Cables roll in a loop round a robot's base as it turns. A guard in two halves keeps hands, chips and boots out; this is the rear half. It must come off while the robot stands.

Datum: the robot's vertical axis, z up from the floor face, angles from straight ahead toward the robot's left.
- Base: round seat 856 mm across, z = 145 to 172, with M6 threads at z = 159 and 90°, 135°, 180° and 225°.
- Front half: meets this one at 67.5° and 247.5°.
- Turning column: its underside passes at z = 599 over the guard.
- Cable clamps inside reach a radius of 422 mm.
- A rubber duct, 180 wide and 100 high, passes through straight to the rear, centred 20 mm left of the axis at z = 225.
- A connector box stands behind, 455 mm from the axis.
- 400 a year.

The seat, the clamps and the box leave a shell between 428 and 455 mm radius. Sheet steel of 2 mm, rolled to lie on the seat, gives 860 mm outside and stays 25 mm clear of the box. Its curve makes it stiff enough against a boot; flat panels would need folded edges.

It stands on the base's ledge at z = 145 and ends at 594, 5 mm under the column. It covers a half turn less 0.1° at each end, so the two halves never push each other off the seat.

Four 6.6 mm holes along the lower edge take button screws from outside. The connector box covers the one at 180°, so the cables are unplugged at its panel, and box and duct come off first; then the guard comes off to the rear and left, toward 157.5°, the middle of its arc. Pulled straight to the rear, its left end would catch on the seat by 32 mm.

The duct's window spans 164° to 190.5° and z = 173 to 277. That is 2 mm of play above and below, and about 8 mm at the sides.

Window, holes and outline are laser-cut in the flat, then the S235 sheet is rolled and powder-coated. A drawn or moulded shell would need tooling that 400 a year doesn't repay.

The model, in CadQuery:

```python
"""Rear guard."""

import math
import cadquery as cq

CLEAR = {3: 3.4, 4: 4.5, 5: 5.5, 6: 6.6, 8: 9, 10: 11, 12: 13.5, 16: 17.5, 20: 22}
DECK_TOP = 145
GUARD_RADIUS, GUARD_TOP, GUARD_SHEET = 430, 594, 2


def polar(radius, degrees):
    return radius * math.cos(math.radians(degrees)), radius * math.sin(math.radians(degrees))


GUARD_SCREWS = [
    cq.Plane(origin=(*polar(GUARD_RADIUS, angle), DECK_TOP + 14), xDir=(0, 0, 1), normal=(*polar(1, angle), 0))
    for angle in range(-90, 270, 45)
]
GUARD_SEAM = -112.5
GUARD_GAP, GUARD_WINDOW = 0.1, (164, 190.5, 173, 277)  # degrees at each seam; degrees and heights


def guard_strip(start, end, low, high, more=0):
    return (
        cq.Workplane("XZ")
        .center(GUARD_RADIUS - GUARD_SHEET / 2, (low + high) / 2)
        .rect(GUARD_SHEET + more, high - low)
        .revolve(
            end - start,
            (-(GUARD_RADIUS - GUARD_SHEET / 2), 0, 0),
            (-(GUARD_RADIUS - GUARD_SHEET / 2), 1, 0),
        )
        .rotate((0, 0, 0), (0, 0, 1), start)
    )


def guard_half(start, screws):
    half = guard_strip(start + GUARD_GAP, start + 180 - GUARD_GAP, DECK_TOP, GUARD_TOP)
    for seat in screws:
        half = half.cut(cq.Workplane(seat).workplane(offset=1).circle(CLEAR[6] / 2).extrude(-(GUARD_SHEET + 2)))
    return half


result = guard_half(GUARD_SEAM + 180, GUARD_SCREWS[4:]).cut(guard_strip(*GUARD_WINDOW, 2))
```
